The front castors of a 170 kg indoor robot are bolted under a 6 mm steel floor plate, 440 mm wide. I need a stiffener on top of it, one each side. Measure from the drive axle and the robot's centreline. Over the castors the plate runs to 318 mm ahead; each castor's bolts lie round a point 287 mm ahead. A 25 mm square steel frame post stands on the plate at 180 mm across, its front face 122.5 mm ahead. The castor pushes up with 850 N at worst, 312 mm ahead, and may rise no more than 1 mm, because a tall mast stands on the same frame. Castor bolts stick out of the plate at 163 and 211 mm across, and a cover starts 30 mm above it. We build 400 of these a year.

The plate alone is too soft. Taking half its width as a cantilever from the post, 850 N at 189.5 mm lifts the castor about 2.3 mm. A 25 × 25 × 3 steel tube alone holds it to about 0.5 mm, and welded to the plate the pair is stiffer still.

The moment at the post is 850 × 0.1895 = 161 N m, which gives about 100 MPa in the tube against 235 for S235. The tube has the post's width, so it butts square onto the post's face. It fits between the two rows of castor bolts and stays 5 mm under the cover.

It is sawn to 165 mm, which brings it to the middle of the castor's bolts. A 4 mm hole goes through one wall at mid-length. Nothing else is machined.

The part in CadQuery (millimetres):

```python
"""Sill. It is drawn standing on its front end, with the origin in the middle of that end.
In the robot it lies lengthwise on the plate: +Z points back to the post, and +Y, the vent's side, points up."""

import cadquery as cq

TUBE = 25
TUBE_WALL = 3
TUBE_R = 4
VENT = 4
SILL_L = 165


def frame_tube(length, *drillings):
    """Square tube. Each drilling gives a hole's size, its place along the tube, and whether it passes one wall or two."""
    bore = (
        cq.Workplane("XY")
        .rect(TUBE - 2 * TUBE_WALL, TUBE - 2 * TUBE_WALL)
        .extrude(length)
        .edges("|Z")
        .fillet(TUBE_R - TUBE_WALL)
    )
    tube = (
        cq.Workplane("XY")
        .rect(TUBE, TUBE)
        .extrude(length)
        .edges("|Z")
        .fillet(TUBE_R)
        .cut(bore)
    )
    for d, z, walls in drillings:
        drill = cq.Workplane("XZ", origin=(0, TUBE / 2, z)).circle(d / 2).extrude(walls * TUBE / 2)
        tube = tube.cut(drill)
    return tube


SILL_TUBE = SILL_L, (VENT, SILL_L / 2, 1)

result = frame_tube(*SILL_TUBE)
```
